- One half of the gearbox of a walking toy; it carries motor, gear train and the rods on which the legs hang.
- Datum: crank axis on the parting plane. Positions are (forward, up); depth runs into this half.
- Crank: 6.6 mm journal, with a shoulder at depth 10.2.
- Three 2 mm gear shafts at (4.1, 9.1), (0, 18.3), (4.1, 27.4), ending at depth 8.8 and fixed in this half. Their gears end at depth 4.4, at 1.7, and 1.0 short of the plane.
- Motor at (3.2, 36.9): can 20 × 15 × 25 mm from the plane, then a 10 × 2 mm boss and terminals.
- 3 mm leg rods at (0, −20) and (9, −20), each with a central collar 1.5 mm thick.
- 3 mm LED facing forward at (18.2, 29), split by the plane.
- The other half brings 2.3 × 8 mm tapping screws, which reach 5.4 mm past the plane, at (5.5, −12.7), (12.9, 18.3), (−8.9, 27.4).
- Worst push on a leg: on one rod 244 N fore and aft at depth 25 and 114 N up or down at depth 32.7; 194 N back on the crank at depth 23.
- The torso holds the closed box 0.1 mm clear: in front at 14 near the foot and 15.4 near the top, behind at −4.5 and −8.9. The box stands on a shelf at height −24.7. A press on the head puts 110 N on its top, at height 46.4.
- 200,000 a year.

This half's bearings belong in one moulding, formed by one core, so that their centre distances don't depend on assembly. ABS is stiff enough, takes tapping screws and shrinks little.

The box is 10 mm deep with 1.4 mm walls. A pocket runs on to 26.3 mm for the motor and is open at its end for boss and terminals. Each shaft's boss stops 0.15 mm short of its gear. The last 3 mm of each seat is 1.98 mm across and grips the shaft; the rest is 2.1 mm with a lead-in. The rods' bosses stop 0.85 mm from the parting plane, so the closed halves trap the collars. Two ribs tie each of these bosses to the case.

The crank runs directly in the wall and in a collar 2 mm high on its outside. The hole's lead-in leaves 3.2 mm to bear on. With bearings 20.8 mm apart, the worst push puts 194 × 33.4/20.8 = 312 N on 6.6 × 3.2 mm, or 15 MPa. The bare wall would leave only 1.2 mm: 194 × 32.4/18.8 = 334 N on 6.6 × 1.2 mm is 42 MPa, which is at ABS's yield. The collar ends at depth 12, so the crank's designer is asked to move the crank's shoulder out from depth 10.2 to 12.2, and the other half's designer is asked for the same collar. The rods' bosses are a weak spot. The 0.02 mm press on the shafts needs a life test.

The model, in FreeCAD:

```python
"""Gearbox right. The parting plane is x = 0 and depth runs toward -x; y points backward and z up, and the crank's axis lies at y = 1, z = 118."""

import math
import FreeCAD as App
import Part
from FreeCAD import Vector

ON = "on a curve"
FRONT, BACK = -1, 1
inner_wall = 1.2  # the motor's pocket
lead = 0.35  # lead-in of shafts and bores
rib_draft = 0.6
corner_r = 0.7
root_r = 0.3
fit = 0.1  # a side, between pieces that stay put
press = 0.04  # on the diameter; the gears' shafts get half of it
glue_gap = 0.08  # on the diameter, round the LED's body
pilot_d = 1.8
boss_d, spigot_d, spigot_high = 4.6, 3.8, 1.0
lens_z = 147
chest_led_y = -17.2  # its flange, in a holder on the gearbox
led_d = 3
led_flange_d = 3.8
hip = (1, 98)
link_gap = 9
rod_d = 3
crank_rise = 20
rod_collar = (4.6, 1.5)
module = 0.5
motor_teeth = 8
pinion_teeth = 10
wheel_teeth = 30
wheel_wide = 2
pinion_wide = 5
lane_step = 2.7
first_lane = 8
zigzag = 24
motor_way = 85
box_half = 10
box_wall = 1.4
shaft_d = 2
shaft_x = -8.8
gear_play = 0.1  # on the diameter; with all play taken up, each mesh keeps a contact ratio of 1.05 or more
shaft_grip = 3
box_outline = [(-13, 93.5), (5.5, 93.5), (5.5, 107), (10.8, 112), (10.8, 140), (13.6, 142.5, ON), (14.2, 146, ON), (12.4, 149.3, ON), (9.9, 151), (9.9, 159.3), (5.8, 164.4), (-10.2, 164.4), (-14.4, 159.3), (-14.4, 151), (-13, 148), (-13, 141.5), (-15.7, 139, ON), (-16.2, 135.5, ON), (-14.8, 132.5, ON), (-13, 131)]
box_screws = [(-4.5, 105.3), (-11.9, 136.3), (9.9, 145.4)]
motor_size = (20, 15, 25)
motor_tail = (10, 2)
journal_d = 6.6
crank_collar = (9.4, 2)  # across and high, outside round the crank's hole: the bare wall would be loaded to its yield


def slope(degrees):
    return math.tan(math.radians(degrees))


def polar(r, degrees, centre=(0, 0)):
    return centre[0] + r * math.cos(math.radians(degrees)), centre[1] + r * math.sin(math.radians(degrees))


def outline(points, x, grow=0.0):
    """A closed wire through points (y, z) at x, moved out by grow. A point marked ON lies on a curve between corners; the others are corners."""
    flat = [complex(*p[:2]) for p in points]
    turn = math.copysign(1, sum((a.conjugate() * b).imag for a, b in zip(flat, flat[1:] + flat[:1])))
    spots = []
    for a, b, c in zip(flat[-1:] + flat, flat, flat[1:] + flat[:1]):
        one, two = (-1j * turn * d / abs(d) for d in (b - a, c - b))
        b += grow * (one + two) / max(1 + (one.conjugate() * two).real, 0.3)
        spots.append(Vector(x, b.real, b.imag))
    corners = [k for k, p in enumerate(points) if len(p) == 2]
    edges = []
    for a, b in zip(corners, corners[1:] + [corners[0] + len(spots)]):
        run = (spots * 2)[a : b + 1]
        if len(run) == 2:
            edges.append(Part.LineSegment(*run).toShape())
        else:
            curve = Part.BSplineCurve()
            curve.interpolate(run)
            edges.append(curve.toShape())
    return Part.Wire(edges)


def prism(points, start, end, draft=0.0, grow=0.0):
    """An outline extruded from start to end along x; it narrows by the draft on the way."""
    base = outline(points, start, grow)
    if not draft:
        return Part.Face(base).extrude(Vector(end - start, 0, 0))
    far = grow - abs(end - start) * slope(draft)
    return Part.makeLoft([base, outline(points, end, far)], True, True)


def rect(u0, u1, v0, v1):
    return [(u0, v0), (u1, v0), (u1, v1), (u0, v1)]


def spun(profile, origin, direction):
    """A profile of points (along, radius) revolved about an axis that runs along x or y."""
    across = Vector(direction.y, 0, direction.x)
    closed = [(profile[0][0], 0), *profile, (profile[-1][0], 0), (profile[0][0], 0)]
    wire = Part.makePolygon([origin + direction * along + across * r for along, r in closed])
    return Part.Face(wire).revolve(origin, direction, 360)


def post(at, start, end, d, draft=0.0):
    """A round post or hole at (y, z) along x, d across at start; it narrows by the draft on the way."""
    way = Vector(math.copysign(1, end - start), 0, 0)
    return spun([(0, d / 2), (abs(end - start), d / 2 - abs(end - start) * slope(draft))], Vector(start, *at), way)


def beyond(level=0.0):
    """All that lies across the parting from this half."""
    return Part.makeBox(100, 500, 500, Vector(level, -250, -250))


def rib(u0, u1, v0, v1, tip, root):
    """A drafted rib that stands from its root on a wall to its tip."""
    return prism(rect(min(u0, u1), max(u0, u1), min(v0, v1), max(v0, v1)), tip, root, -rib_draft)


def lead_in(at, mouth, d, size=lead):
    """The chamfer of a bore that runs toward -x from its mouth."""
    return spun([(-0.1, d / 2 + size + 0.1), (size + 0.1, d / 2 - 0.1)], Vector(mouth, *at), Vector(-1, 0, 0))


def boss(at, reach=34):
    """A screw boss from its tip at the parting to the wall; its spigot locates the other half."""
    frame = Vector(0, *at), Vector(-1, 0, 0)
    nose = [(-spigot_high, spigot_d / 2 - 0.2), (0.2 - spigot_high, spigot_d / 2), (0, spigot_d / 2)]
    body = spun([*nose, (0, boss_d / 2), (reach, boss_d / 2 + reach * slope(rib_draft))], *frame)
    return body.cut(spun([(-2, pilot_d / 2 + 0.04), (reach + 1, pilot_d / 2 + 0.04 - (reach + 3) * slope(rib_draft))], *frame))


link_hip = (hip[0] - link_gap, hip[1])
crank_at = (hip[0], hip[1] + crank_rise)
gear_gap, motor_gap = module * (pinion_teeth + wheel_teeth) / 2, module * (motor_teeth + wheel_teeth) / 2
gear_ways = [90 + zigzag, 90 - zigzag, 90 + zigzag]  # from the crank up
gear_at = []
for way in gear_ways:
    gear_at.append(polar(gear_gap, way, gear_at[-1] if gear_at else crank_at))
motor_at = polar(motor_gap, motor_way, gear_at[-1])
gear_x = [first_lane - lane_step * k for k in (2, 1, 0)]  # each wheel's outer face


def can(grow):
    """The outline of the motor's can in y and z."""
    r, flat = motor_size[0] / 2 + grow, motor_size[1] / 2 + grow
    y = math.sqrt(r * r - flat * flat)
    return [(motor_at[0] + u, motor_at[1] + v, *on) for u, v, *on in ((y, -flat), (r, 0, ON), (y, flat), (-y, flat), (-r, 0, ON), (-y, -flat))]


def gearbox_form(under):
    form = prism(box_outline, 0.2 + 0.1 * under, under - box_half, 1, -under)
    if under == box_wall:
        form = form.makeFillet(corner_r, [e for e in form.Edges if e.CenterOfMass.x < under + fit - box_half])
    end = -motor_size[2] - fit - inner_wall + under * inner_wall / box_wall
    return form.fuse(prism(can(0), -box_half + under + 0.6, end, rib_draft, 1.5 - under * inner_wall / box_wall))


rod_boss_x = rod_collar[1] / 2 + fit


def bearing_tip(k):
    """Where the boss of a gear's shaft ends, beside the gear."""
    return gear_x[k] - wheel_wide - pinion_wide - 0.15


def led_seat():
    """The room for the chest's LED, which the two halves shut in, and the way out for its leads."""
    y, body_r, flange_r = chest_led_y, (led_d + glue_gap) / 2, (led_flange_d + 2 * fit) / 2
    return [
        spun([(-fit, flange_r), (1 + fit, flange_r), (1 + fit, body_r), (4, body_r)], Vector(0, y, lens_z), Vector(0, -1, 0)),
        Part.makeBox(10, 4.6, 2.2, Vector(-5, y - 0.5, lens_z - 1.1)),
    ]


def gearbox_holes():
    y, z = motor_at
    return [
        post(crank_at, -7, -(box_half + crank_collar[1] + 1), journal_d + gear_play + 0.02),
        lead_in(crank_at, box_wall - box_half, journal_d + gear_play, 0.2),
        post(motor_at, -24, -30, motor_tail[0] + 0.2),
        prism(rect(y - 8, y + 8, z - 1.5, z + 1.5), -24, -30),
    ]


def shaft_holes():
    """The seats of the gears' shafts and of the hip rods, each with its lead-in. The gears' shafts are pressed into the right half, down to their seats' floors."""
    holes = []
    loose = shaft_x + shaft_grip
    for k, at in enumerate(gear_at):
        tip = bearing_tip(k)
        holes += [post(at, loose, 3, shaft_d + gear_play, -rib_draft), lead_in(at, tip, shaft_d + gear_play + 2 * abs(loose - tip) * slope(rib_draft))]
        holes.append(post(at, shaft_x, loose + 0.5, shaft_d - press / 2))
    for at in (hip, link_hip):
        holes += [post(at, -(box_half + 0.2), 0, rod_d + 0.06, -rib_draft), lead_in(at, -rod_boss_x, rod_d + 0.25)]
    return holes


gearbox_core = gearbox_form(box_wall / 2).fuse(beyond(-0.3))

box = gearbox_form(0).fuse(prism(rect(chest_led_y - 2.1, -12.5, lens_z - 3.1, lens_z + 3.1), 0.1, -3.1, 1))
box = box.cut(gearbox_form(box_wall))
box = box.cut(beyond())

# the edges of the motor pocket's floor
pocket_floor = -motor_size[2] - fit
box = box.makeFillet(root_r, [e for e in box.Edges if abs(e.CenterOfMass.x - pocket_floor) < 0.01])

free, *inside = [boss(at) for at in box_screws]
box = box.fuse(free.common(gearbox_core))
# the root of the free boss
root = Vector(box_wall - box_half, *box_screws[0])
box = box.makeFillet(root_r, [e for e in box.Edges if e.Length > math.pi * boss_d and (e.CenterOfMass - root).Length < 0.01])

inside += [post(at, -rod_boss_x, -12, rod_d + 2.6, -rib_draft) for at in (hip, link_hip)]
for (y, z), way in ((hip, BACK), (link_hip, FRONT)):  # two ribs tie each rod's boss to the case
    inside += [rib(*tie, -(rod_boss_x + 0.2), -12) for tie in ((y - 1, y + 1, z - 4, z - 2), (y + way * 2, y + way * 4.2, z - 1, z + 1))]
for k, at in enumerate(gear_at):
    tip = bearing_tip(k)
    if k == 2:  # it runs on as a flat under the motor
        bearing = post(at, tip, -27, shaft_d + 2.1, -rib_draft).cut(prism(can(0.03), -motor_size[2] - fit, 5, -rib_draft))
    else:
        bearing = post(at, tip, -12, shaft_d + 2.1, -rib_draft)
    inside.append(bearing)
# the bosses in the case's lugs are tied to its wall
inside += [rib(y + math.copysign(1.4, y), y + math.copysign(4, y), z - 1.7, z + 1.7, 0, -12) for y, z in box_screws[1:]]
box = box.fuse([solid for shape in inside for solid in shape.common(gearbox_core).Solids])
box = box.fuse(post(crank_at, 0.3 - box_half, -(box_half + crank_collar[1]), crank_collar[0], 3))  # suits a crank with its shoulder at depth 12.2
box = box.cut(gearbox_holes() + shaft_holes() + led_seat())

result = box
Part.show(result)
```
